This column is the backbone of a wheelchair's powered legrest, 2,000 a year, used outdoors. With the knee axis as datum, knee plates are screwed to its sides, 152 mm apart, by M8 screws 45 mm behind and 60 and 85 mm below; a 12 mm pin for the lifting actuator crosses it 47 mm behind and 287 below, and another, for the 30 mm thick actuator that extends the footplates, 5 behind and 33 below. Each side also takes two M5 x 8 screws, 50 behind and 302 and 328 below. The footplates' carriage slides 120 mm down its front on two brass T-shaped shoes, 64 mm each side of the middle (neck 9.4 mm, head 15.4 wide and 7.4 thick), tied by a 6 x 30 mm bar that passes through the column near its lower end; a standing user puts 1.55 kN on the footplates, 220 mm ahead, with 155 mm of each shoe engaged.

Two slides, a housing for an actuator and a stiff post all run the same way, so one extrusion in 6063-T6 holds them all. Two solid rails carry the T-slots, and an arched nose with a 3 mm wall joins them and covers the extending actuator. The back stays open for the lifting actuator, so the section has no closed hollow and its die is simple.

The extending actuator holds a standing user's weight, 225 mm behind the feet, so the carriage tips with 1.55 kN x 225 mm = 349 N m. That pulls on each slot's two lips with 1.7 kN, at most 44 N/mm. The lips are 3 mm thick, and 22 x 1.65/1.5 gives about 24 MPa in each.

The column is sawn to 330 mm. An 8 mm slit, open at the bottom, lets the 6 mm bar travel out. Beside it the rails stand free of the nose, and the lifting actuator's pin, pressed into both, ties them. The pins' holes are reamed 0.02 mm tight.

The part in CadQuery (millimetres):

```python
"""Legrest column, as it hangs: x forward, y left, z up. The knee axis runs along y through x = 632, z = 5."""

import math
import cadquery as cq

SIDES = (1, -1)  # left, right
EYE_D = 12
DOWEL_TIGHT = 0.02  # a dowel's hole is reamed so much under its size, so that every dowel is tight
LEG_EYES = [(578, -45), (585, -282)]
SLIDE_LENGTH = 265
LENGTH_EYE = (627, -28)
COLUMN_X, COLUMN_HALF, COLUMN_INNER, COLUMN_Z, NOSE_X, NOSE_T = (576, 605), 76, 48, (-345, -15), 600, 3  # two rails, and the centre and wall of the arched nose between them
LEG_BOLT_X, KNEE_BOLTS, RAIL_END_SCREWS = 587, (-55, -80), [(582, -297), (582, -323)]
FOOT_Y = 64

SHOE_SLOT = [(COLUMN_X[1], 5), (602, 5), (602, 8), (594, 8)]  # half the T-slot in each rail's front: x, and y from its middle
NOSE_R = 45
NOSE_FLAT = COLUMN_INNER + NOSE_T - NOSE_R
SHOE_TOP = COLUMN_X[1] + 1
FOOT_EYE = (LENGTH_EYE[0], LENGTH_EYE[1] - SLIDE_LENGTH)
CARRIAGE_BAR, CARRIAGE_Z = (6, 30), FOOT_EYE[1] - 10  # the bar that ties both shoes: its thickness and height, and its lower edge with the carriage drawn in
BAR_SLIT = (8, SHOE_TOP + CARRIAGE_BAR[0] / 2 + 0.5, CARRIAGE_Z + CARRIAGE_BAR[1] + 3)  # its way through the nose: width, x, top

(back, front), half, inner, outer = COLUMN_X, COLUMN_HALF, COLUMN_INNER, COLUMN_INNER + NOSE_T
bottom, height = COLUMN_Z[0], COLUMN_Z[1] - COLUMN_Z[0]


def upright(points):
    """Extrudes an outline of the plan (x, y) over the column's height."""
    return cq.Workplane("XY", origin=(0, 0, bottom)).polyline(points).close().extrude(height)


def side_holes(points, d):
    return cq.Workplane("XZ").pushPoints(points).circle(d / 2).extrude(2 * half, both=True)


def nose_block(reach, half_width, radius):
    return (
        cq.Workplane("XY", origin=(NOSE_X, 0, bottom))
        .box(reach, 2 * half_width, height, centered=(False, True, False))
        .edges("|Z and >X")
        .fillet(radius)
    )


# the rails
t_slot = [(x, FOOT_Y - y) for x, y in SHOE_SLOT] + [(x, FOOT_Y + y) for x, y in SHOE_SLOT[::-1]]
groove = [(597.5, half), (597, half - 1), (594.5, half - 1), (594, half)]
rails = (
    cq.Workplane("XY", origin=(back, inner, bottom))
    .box(front - back, half - inner, height, centered=False)
    .edges("|Z and <X")
    .fillet(2)
    .edges("|Z and >X and >Y")
    .fillet(1.5)
    .cut(upright(t_slot))
    .cut(upright(groove))
    .mirror("XZ", union=True)
)

# the arched nose, with the slit for the carriage's bar
nose = nose_block(outer, outer, NOSE_R).cut(nose_block(inner, inner, NOSE_R - NOSE_T))
wide, x, top = BAR_SLIT
slit = (
    cq.Workplane("XZ")
    .moveTo(x - wide / 2, bottom - wide)
    .lineTo(x - wide / 2, top)
    .threePointArc((x, top + wide / 2), (x + wide / 2, top))
    .lineTo(x + wide / 2, bottom - wide)
    .close()
    .extrude(half, both=True)
)

column = (
    rails.union(nose)
    .cut(slit)
    .cut(side_holes([(LEG_BOLT_X, z) for z in KNEE_BOLTS], 8))
    .cut(side_holes(RAIL_END_SCREWS, 5))
    .cut(side_holes([LEG_EYES[1], LENGTH_EYE], EYE_D - DOWEL_TIGHT))
)

# screw holes square to the nose's arches
c, s30 = math.cos(math.radians(30)), math.sin(math.radians(30))
for s in SIDES:
    for z in (-110, -230):
        start = (NOSE_X + NOSE_FLAT + (NOSE_R + 2) * c, s * (NOSE_FLAT + (NOSE_R + 2) * s30), z)
        plane = cq.Plane(origin=start, xDir=(0, 0, 1), normal=(-c, -s * s30, 0))
        column = column.cut(cq.Workplane(plane).circle(7 / 2).extrude(8))

result = column
```
